Design the sheet for the stator stack of a six-pole servo motor. The stack is 57 mm long, and we need 342,000 sheets a year.

All sizes are from the motor's axis. The rotor is 27 mm across and wants 0.5 mm of air all round. Outside, the stack is shrunk into an aluminium bore of 52 mm, and must still be gripped when the motor is 100 K warm. There are nine coils, one to a tooth, each of 36 turns of 0.67 mm wire, wound in place over 0.25 mm slot paper. They need the room between 15.9 and 22.1 mm radius. A plastic insulator at each end locates by three 1.3 mm pegs at 23.9 mm radius, at 90, 250 and 290 degrees, with a tooth centred at 90. The field alternates at 225 Hz at full speed.

At 342,000 sheets a year this is a progressive-die stamping. At 225 Hz a 0.5 mm sheet of M400-50A keeps eddy losses modest. The strip comes with bonding varnish, so the stack needs no rivets or welds that would short the sheets together.

The bore is 28 mm for the air gap. The outside is 52.08: aluminium outgrows steel by about 0.05 mm over 100 K, which leaves 0.03 of grip.

The nine teeth are 5 mm wide with parallel sides, so the flux density stays even along them. Each tooth's flux splits in two behind it, but not always evenly: with three teeth to each pair of poles, one side carries up to 0.58 of a tooth's peak flux. So the yoke needs at least 0.58 x 5 = 2.9 mm; it has 3.0 at its thinnest behind the slots. The slot mouths are 2.2 mm wide, to let the wire in between the tooth tips.

The three 1.5 mm peg holes lie behind the middle of a tooth, where the flux parts and the iron is least needed. They also clock the sheets while stacking.

The part in CadQuery (millimetres):

```python
"""Stator lamination."""

import math
import cadquery as cq

STATOR_D = 52
STATOR_BORE = 28
SHRINK_FIT = 0.08  # goes in at 180 C; 0.03 is left when the motor is 100 K warm
SHEET = 0.5
SLOTS, TOOTH_W, SLOT_MOUTH = 9, 5, 2.2
TIP_R, SHOE, SLOT_FLOOR, SLOT_DEPTH = 15, 15.6, 22.4, 22.9
PEG_R = 23.9
PEG_TEETH = (0, 4, 5)
PEG_HOLE = 1.5


def polar(r, degrees):
    return r * math.cos(math.radians(degrees)), r * math.sin(math.radians(degrees))


def turned_by(point, degrees):
    return polar(math.hypot(*point), math.degrees(math.atan2(point[1], point[0])) + degrees)


TOOTH_ANGLES = [90 + k * 360 / SLOTS for k in range(SLOTS)]
HALF_PITCH = 180 / SLOTS
PEG_AT = [polar(PEG_R, TOOTH_ANGLES[k]) for k in PEG_TEETH]


def slot_points(inset=0.0, mouth=STATOR_BORE / 2 - 1):
    """A slot that lies along +x, between two parallel-sided teeth."""
    floor, pitch = SLOT_FLOOR - inset, math.radians(HALF_PITCH)
    knee = (SLOT_DEPTH - inset - floor * math.cos(pitch)) / math.sin(pitch)
    side = [(mouth, -SLOT_MOUTH / 2 + inset), (TIP_R + inset, -SLOT_MOUTH / 2 + inset),
            *[turned_by(p, -HALF_PITCH) for p in ((SHOE + inset, TOOTH_W / 2 + inset), (floor, TOOTH_W / 2 + inset), (floor, knee))]]
    return [*side, *[(x, -y) for x, y in side[::-1]]]


lamination = (
    cq.Workplane("XY")
    .circle((STATOR_D + SHRINK_FIT) / 2)
    .circle(STATOR_BORE / 2)
    .pushPoints(PEG_AT)
    .circle(PEG_HOLE / 2)
    .extrude(SHEET)
)

slot = cq.Workplane("XY").polyline(slot_points()).close().extrude(SHEET)
for a in TOOTH_ANGLES:
    lamination = lamination.cut(slot.rotate((0, 0, 0), (0, 0, 1), a + HALF_PITCH))

result = lamination
```
